Work for spray painting lies on a turning cross made of two identical bars at right angles, with their tops level; this is that bar, 480 a year. The cross sits on a hub flange 100 mm across, centred by a 10 mm pilot that stands 9 mm above it. Four M5 screws come up through the flange on a 70 mm circle, one under each arm, with 8 mm of thread to spare. Adjustable stops are clamped on each arm by an M6 stud from below, anywhere from 155 to 275 mm from the centre. A piece weighs up to 5 kg and may rest on one arm's end while it is being placed. The next cross turns 750 mm away. Paint builds up and gets scraped off.

Both bars have to lie in one plane, so they cross in a half lap: each is 10 mm thick and milled to 5 mm over 40.1 mm, which gives the other bar's 40 mm width 0.05 mm a side. One shape serves for both, one of them turned over.

6061-T6 keeps the turning mass low and is anodised. The bar is 600 × 40 mm with round ends, and clears its neighbour by 150 mm. A 6.6 mm slot from 150 to 282 mm in each arm guides the stops' studs.

With 5 kg at its tip, the arm bends over the flange's edge: 49 N × 250 mm = 12.3 Nm, or 18 MPa. The 10 mm bore leaves 15 mm on each side of the lap, 5 mm thick. Even if this middle took the whole 12.3 Nm, it would see 98 MPa, under half of the alloy's yield of 240 MPa. The M5 threads sit outside the lap at ±35 mm, in full thickness, and the flange joins the arms.

CAD program (CadQuery, mm):

```python
"""Fixture bar. Two of them cross in a half lap, one turned over."""

import cadquery as cq

CLEAR = {3: 3.4, 4: 4.5, 5: 5.5, 6: 6.6, 8: 9, 10: 11}
HUB_SCREWS = 35
HUB_PILOT = 10
FIXTURE, FIXTURE_SLOT = (600, 40, 10), (150, 282)


def pm(a):
    return (-a, a)


length, width, t = FIXTURE
lap = cq.Workplane("XY", origin=(0, 0, t / 2)).box(
    width + 0.1, 2 * width, t / 2, centered=(True, True, False)
)

bar = (
    cq.Workplane("XY")
    .slot2D(length, width)
    .extrude(t)
    .pushPoints([(x, 0) for x in pm(sum(FIXTURE_SLOT) / 2)])
    .slot2D(FIXTURE_SLOT[1] - FIXTURE_SLOT[0], CLEAR[6])
    .cutBlind(t)
    .cut(lap)
    .pushPoints([(0, 0)])
    .circle(HUB_PILOT / 2)
    .cutBlind(t)
    .pushPoints([(x, 0) for x in pm(HUB_SCREWS)])
    .circle(5 / 2)  # M5
    .cutBlind(t)
)

result = bar
```
